- Carries the hand levers, cam and bolt head of a parking lock, outside an exoskeleton's hip actuator.
- Datum: r from the actuator's axis; z from the top of its flange.
- Housing: cylinder of radius 76; flange out to r 91. One M5 screw comes up through the flange at r 85 and stands 8 mm proud.
- Guide bush at z 23, pointing outward: flange 18.9 diameter, r 76 to 79. It has to centre the block.
- Bolt on the same line: head 16.8 diameter, r 90 to 109, sliding 4.5 inward.
- Cam shaft: 11.95 diameter, parallel to the actuator's axis, at r 100, z 23.
- Levers: one on each end of it, inner faces 26.4 apart, 16 wide, 3 thick. They go over 90° to each side and need a stop there.
- Catch: a 3 mm pin, 30 from the cam's axis, reaches 3 mm inward from the outboard lever and holds it upright. Hands push there with 50 N.
- 40 a year.

One screw and one bush have to fix this block, so it sits in a saddle of radius 76 on the housing. A 19 mm recess, 3 deep, drops over the bush's flange, and a blind M5 thread, 9 deep, takes the screw.

From the base rise three fins, 4 thick with 7 between them. The outer two carry the cam shaft in 12 mm bores and end 0.2 mm short of the levers. A 17 mm pocket from below gives the bolt's head its room. It cuts through the foot of the middle fin but misses the outer ones. An 8 mm hole near the fins' tops takes a pressed pin that ties them together.

The base is longer than the fins are apart, so its shoulders lie under the levers, 8.2 from the cam's axis. A lever 16 wide meets them just past 90°.

The outboard fin grows a lug with a 3.2 hole for the catch pin. With 50 N on it, 6 mm beyond the fin, it sees 7 MPa. At 40 a year I mill all this from 6061 bar.

The part in build123d (millimetres):

```python
"""Lock block. The cam shaft's middle is the origin; the flange lies at -z."""

from build123d import *

PITCH = {3: 0.5, 4: 0.7, 5: 0.8, 6: 1, 8: 1.25}
TAP_RUN = 3  # pitches drilled beyond a blind thread
CUP_R = 76
FLANGE_T = 3
FLANGE_RING = 85
RIM = 1  # the flange's underside; LOCK_Z and LOCK_END_Z count from 1 below it, so 4 below the flange's top
FLANGE_Z = RIM + FLANGE_T
LOCK_Z, LOCK_W, LOCK_END_Z, LOCK_THREAD = 27, 24, 47, 9
FIN_T, FIN_PITCH, FIN_X = 4, 11, (96, 124)
FIN_PIN, FIN_PIN_X = (8, 2 * FIN_PITCH + FIN_T), 118
CAM_X = 100
CAM_D = 12
CAM_PLAY = 0.2
LEVER_L = 30
LEVER_W = 16
LOCK_TOP_X = CAM_X - LEVER_W / 2 - CAM_PLAY
CATCH_HOLE = 3.2
CATCH_LUG = 8
BOLT_HEAD = (-10, 9)
BOLT_POCKET_D = 17
BUSH_FLANGE_D = 19
BUSH_FLANGE_T = 3
TOP = (Align.CENTER, Align.CENTER, Align.MAX)


def tapped(d, depth):
    """A blind thread with its deeper tap drill, at the current locations."""
    Cylinder(d / 2, depth, align=TOP, mode=Mode.SUBTRACT)
    Cylinder((d - PITCH[d]) / 2, depth + TAP_RUN * PITCH[d], align=TOP, mode=Mode.SUBTRACT)


def outward(r, angle, z):
    """A place round the z axis, with its own z pointing away from that axis and its x along it."""
    return Rot(0, 0, angle) * Location((r, 0, z), (0, 90, 0))


with BuildPart() as block:
    with Locations((CUP_R - 2 - CAM_X, 0, FLANGE_Z - LOCK_Z)):
        Box(LOCK_TOP_X - CUP_R + 2, LOCK_W, LOCK_END_Z - FLANGE_Z, align=(Align.MIN, Align.CENTER, Align.MIN))
    with Locations((LOCK_TOP_X - CAM_X, 0, 0)):
        Box(FIN_X[0] - LOCK_TOP_X, LOCK_W, 2 * FIN_PITCH + FIN_T, align=(Align.MIN, Align.CENTER, Align.CENTER))
    with Locations([(FIN_X[0] - CAM_X, 0, k * FIN_PITCH) for k in (-1, 0, 1)]):
        Box(FIN_X[1] - FIN_X[0], LOCK_W, FIN_T, align=(Align.MIN, Align.CENTER, Align.CENTER))
    with BuildSketch(Plane.XY.offset(FIN_PITCH)):  # the catch's lug lies behind the lever's end
        with Locations((LEVER_L - CATCH_LUG / 2, 0)):
            SlotCenterToCenter(CATCH_LUG, CATCH_LUG)
        with Locations((LEVER_L, 0)):
            Circle(CATCH_HOLE / 2, mode=Mode.SUBTRACT)
    extrude(amount=FIN_T / 2, both=True)
    with Locations((-CAM_X, 0)):
        Hole(CUP_R)
    Hole(CAM_D / 2)
    with Locations((FIN_PIN_X - CAM_X, 0)):
        Hole(FIN_PIN[0] / 2)
    for d, end in ((BOLT_POCKET_D, BOLT_HEAD[1] + 1), (BUSH_FLANGE_D, CUP_R + BUSH_FLANGE_T - CAM_X)):
        with Locations(outward(end, 0, 0)):
            Cylinder(d / 2, CAM_X, align=TOP, mode=Mode.SUBTRACT)
    with Locations(Location((FLANGE_RING - CAM_X, 0, FLANGE_Z - LOCK_Z), (180, 0, 0))):
        tapped(5, LOCK_THREAD)

result = block.part
```
